The grille of our toy car is a 3 mm upright panel, and it needs a brace in front, on the car's centre line, so that it doesn't lean forward when the car stops short. Datum: the grille's front face at floor level.

The floor is 3 mm thick and runs 21.5 mm ahead of the grille as a bumper; it can be slotted anywhere on the centre line from 3 to 18 mm ahead. The grille has solid wood on that line between 3 and 22 mm up, and louvres to either side. Two tabs of its own, near its ends, press into the floor from above. Allow 5 N forward at 20 mm height. The brace is in full view and children handle it. We build 2,000 a year, and customers fit it without glue.

A small bracket, edge-on to the push, is stiff with very little wood. I laser-cut it from 3 mm plywood: 16 mm long at the floor, 20 mm high and 8.5 mm long at the top, with a curved front edge. It ends 5.5 mm behind the bumper's front, so the bumper meets a wall first.

Two tabs at right angles lock it, so the customer pushes it into the grille first and then presses both down into the floor together. One, 7 mm long, goes down through the floor from 4.5 to 11.5 mm ahead of the grille and projects 2.5 mm below. The other, between 13.5 and 20 mm up, enters the grille and fills its thickness. High up, it has the better lever against leaning.

The push gives 5 × 20 = 100 N mm at the floor. On the lower tab that is 100/(3 × 7²/6) = 4 N/mm², well within plywood's reach.

The part in CadQuery (millimetres):

```python
"""Gusset, drawn lying flat: x runs toward the tail from the grille's front face, y up from the floor, z through the thickness.
GRILLE_X and GUSSET_TAB count from the car's front axle instead."""

import cadquery as cq

PLY = 3                     # sanded sheets, sorted to 0.1 either way; each batch is measured, and its slots are set on a test comb
LEAD = 0.5                  # lead-in on tabs
NOSE = 2.5                  # the lower tab stands so far out below the floor
GRILLE_X = -60.5
GUSSET_L, GUSSET_H, GUSSET_TOP, GUSSET_PEG, GUSSET_TAB = 16, 20, 8.5, (13.5, 20), (-72, -65)

plate = (
    cq.Workplane("XY")
    .lineTo(0, GUSSET_H)
    .lineTo(-GUSSET_TOP, GUSSET_H)
    .threePointArc((-GUSSET_L + 2, GUSSET_H * 0.55), (-GUSSET_L, 0))
    .close()
    .extrude(PLY)
)

lower_tab = (
    cq.Workplane("XY")
    .box(GUSSET_TAB[1] - GUSSET_TAB[0], PLY + NOSE, PLY, centered=False)
    .edges("|Z and <Y")
    .chamfer(LEAD)
    .translate((GUSSET_TAB[0] - GRILLE_X, -(PLY + NOSE), 0))
)

peg = (
    cq.Workplane("XY")
    .box(PLY, GUSSET_PEG[1] - GUSSET_PEG[0], PLY, centered=False)
    .edges("|Z and >X")
    .chamfer(LEAD)
    .translate((0, GUSSET_PEG[0], 0))
)

result = plate.union(lower_tab).union(peg)
```
